Two keys in a load port's door turn the latches of a wafer pod by 90°. Distances are from the door's front face.
- Pod side, to SEMI E62: a T head 13 x 5 mm, from 5 to 9 mm in front, on a 5 mm stem. It stands upright at rest.
- Dust collar: fixed, bore 8.4 mm, 0 to 5.6 mm behind. Only the stem may pass the front face.
- Two ball bearings: bore 6 mm, inner rings 10.2 mm outside, 6 to 18 mm behind.
- Crank: 18 to 29 mm behind. Its 6 mm hole has two flats 4.5 mm apart, upright at rest.
- Crank and inner rings must sit on the key without end play.
- The door's cover is 42 mm behind.
- Torque: a latch needs 1.7 N m. If one key jams, it takes the whole drive: 206 N on a 28.3 mm lever.
- Clean surroundings. 800 a year.

The jammed key sets the material. It takes 206 N × 0.0283 m = 5.8 N m, and the stem, 4.95 mm thick, is the weakest section: 16 × 5830 / (π × 4.95³) = 245 MPa in shear. 303 stainless would yield at that. 17-4PH, bought already aged, has a shear yield of some 400 MPa and needs no heat treatment afterwards. The stem's two inner corners are rounded to 0.5 mm.

An 8 mm collar runs from 0.3 to 6 mm behind the face, with 0.2 mm all round in the dust collar. Its rear is the shoulder for the bearings. An M4 nut at the far end pulls crank and inner rings against it, which takes out the end play. The key's flats stop at 28 mm, 1 mm inside the crank, so that the nut's washer presses on the crank and not on the shaft.

Thread, shaft, collar and stem are turned in one set-up, so they run true. Then the head is milled to a T and the flats are cut from the same sides, parallel to it.

The model, in CadQuery:

```python
"""Latch key. SEMI E62 key. Two flats drive it, and a nut clamps the crank and both inner rings to its collar."""

import cadquery as cq

KEY_STEM = 5
KEY_HEAD_L = 13
KEY_HEAD_T = 4
KEY_NECK = 5
FACE_T = 8
KEY_SHAFT_D, KEY_COLLAR_D, KEY_FLATS, KEY_THREAD, KEY_END = 6, 8, 4.5, 4, 34.5
KEY_SEAT_DEPTH = 10
KEY_PILOT = 2
CRANK_BOSS = 4
CRANK_T = 7
CRANK_Y, CRANK_H = FACE_T + KEY_SEAT_DEPTH, CRANK_BOSS + CRANK_T
KEY_FLATS_Y = (CRANK_Y - 0.5, CRANK_Y + CRANK_H - 1)
KEY_SHOULDER = 0.3
SLIP, LEAD_IN = 0.05, 0.5  # pilots and stems are so much under size; chamfer on bores and shaft ends
PUSH_FIT = 0.03  # shafts that are pushed home by hand are so much under size
SIDES = (-1, 1)


def side_cuts(width, size, z):
    """Pockets on both sides that leave a width between two flats."""
    start, end = z
    return (
        cq.Workplane("XY", origin=(0, 0, start))
        .pushPoints([(s * (width + size) / 2, 0) for s in SIDES])
        .rect(size, 2 * size)
        .extrude(end - start)
    )


head, collar = (-KEY_NECK - KEY_HEAD_T, -KEY_NECK), FACE_T - KEY_PILOT

# head, stem and collar
key = (
    cq.Workplane("XY", origin=(0, 0, head[0]))
    .circle(KEY_HEAD_L / 2)
    .extrude(KEY_HEAD_T)
    .faces("<Z")
    .edges()
    .chamfer(1)
    .faces(">Z")
    .workplane()
    .circle((KEY_STEM - SLIP) / 2)
    .extrude(KEY_NECK + KEY_SHOULDER)
    .faces(">Z")
    .workplane()
    .circle(KEY_COLLAR_D / 2)
    .extrude(collar - KEY_SHOULDER)
)

# Rounds the inner corners at both ends of the stem, so that it doesn't crack under load.
key = key.edges(cq.selectors.RadiusNthSelector(0)).fillet(LEAD_IN)

# shaft and thread
key = (
    key.faces(">Z")
    .workplane()
    .circle((KEY_SHAFT_D - PUSH_FIT) / 2)
    .extrude(KEY_FLATS_Y[1] - collar)
    .faces(">Z")
    .workplane()
    .circle(KEY_THREAD / 2)
    .extrude(KEY_END - KEY_FLATS_Y[1])
    .faces(">Z")
    .edges()
    .chamfer(LEAD_IN)
)

# flats on the head and the shaft
key = key.cut(side_cuts(KEY_STEM, KEY_HEAD_L, (head[0], -KEY_NECK / 2)))
key = key.cut(side_cuts(KEY_FLATS - PUSH_FIT, KEY_SHAFT_D, KEY_FLATS_Y))

result = key
```
